We need the bearing between a wooden handle and the 12.7 mm steel post it slides on, 12,000 a year. Heights are from the top face of the steel yoke that the handle stands on.

The yoke is 2 mm thick there, with a 14.7 mm hole; the bearing must be fixed to it for good. The handle is bored 16.1 mm, 42 mm deep, and will be joined to the bearing. With the handle up, the post ends at 40.3 mm.

The post's foot is pressed on a spigot and may swell slightly. At full travel this zone reaches up to 3.8 mm, and a fixed collar lies 2.2 mm below the yoke's underside. A sideways push of 30 N acts 112 mm up. The slide is greased.

Play at the top of the handle depends on bearing length, so the sleeve uses nearly all of the post: 40 mm long, of which 35 mm bears. Reamed to 12.85 mm, it lets the handle's top, 89.5 mm above the bearing's middle, move 0.15 × 89.5/35 = 0.4 mm each way. The 30 N push loads the bearing's upper end with 30 × 107/35 = 92 N, which greased steel takes easily.

It is cut from drawn S235 tube, 16 mm outside, and nickel-plated. The 0.1 mm of play in the handle's bore is for glue; a tight fit could split the wood.

The lower 5 mm is relieved to 13.2 mm and so passes over the swollen foot of the post. The relief also thins the 14.6 mm tenon to a 0.7 mm wall, which rolls over under the yoke. The rolled edge is 0.6 mm high and stays 1.6 mm above the collar. The top edge is chamfered for entry into the handle.

The model, in FreeCAD:

```python
"""Sleeve. Glued into the handle, and keyed by a knurl round its lowest 8 mm, where the wood is thick (16.3 over its crests, not drawn); its thin end is rolled over under the yoke's seat."""

import FreeCAD as App
import Part
from FreeCAD import Vector

TUBE_CHAMFER = 0.4
YOKE_T = 2
SLEEVE_D, SLEEVE_BORE, SLEEVE_L, SLEEVE_TENON, SLEEVE_TAIL = 16, 12.85, 40, 14.6, (16.2, 0.6)
MOUTH_D, MOUTH_Z = 13.2, 5  # the sleeve's riveted end is relieved, and passes over the tube's pressed end


def step(d, z0, z1):
    """A plain length of a round piece."""
    return Part.makeCylinder(d / 2, z1 - z0, Vector(0, 0, z0))


sleeve = step(SLEEVE_D, 0, SLEEVE_L)
top_edges = [e for e in sleeve.Edges if e.BoundBox.ZMin > SLEEVE_L - 0.1]
sleeve = sleeve.makeChamfer(TUBE_CHAMFER, top_edges)
sleeve = sleeve.multiFuse([
    step(SLEEVE_TENON, -YOKE_T, 0),
    step(SLEEVE_TAIL[0], -YOKE_T - SLEEVE_TAIL[1], -YOKE_T),
])
sleeve = sleeve.cut(step(SLEEVE_BORE, -SLEEVE_L, 2 * SLEEVE_L))
sleeve = sleeve.cut(step(MOUTH_D, MOUTH_Z - SLEEVE_L, MOUTH_Z))

result = sleeve.removeSplitter()
Part.show(result)
```
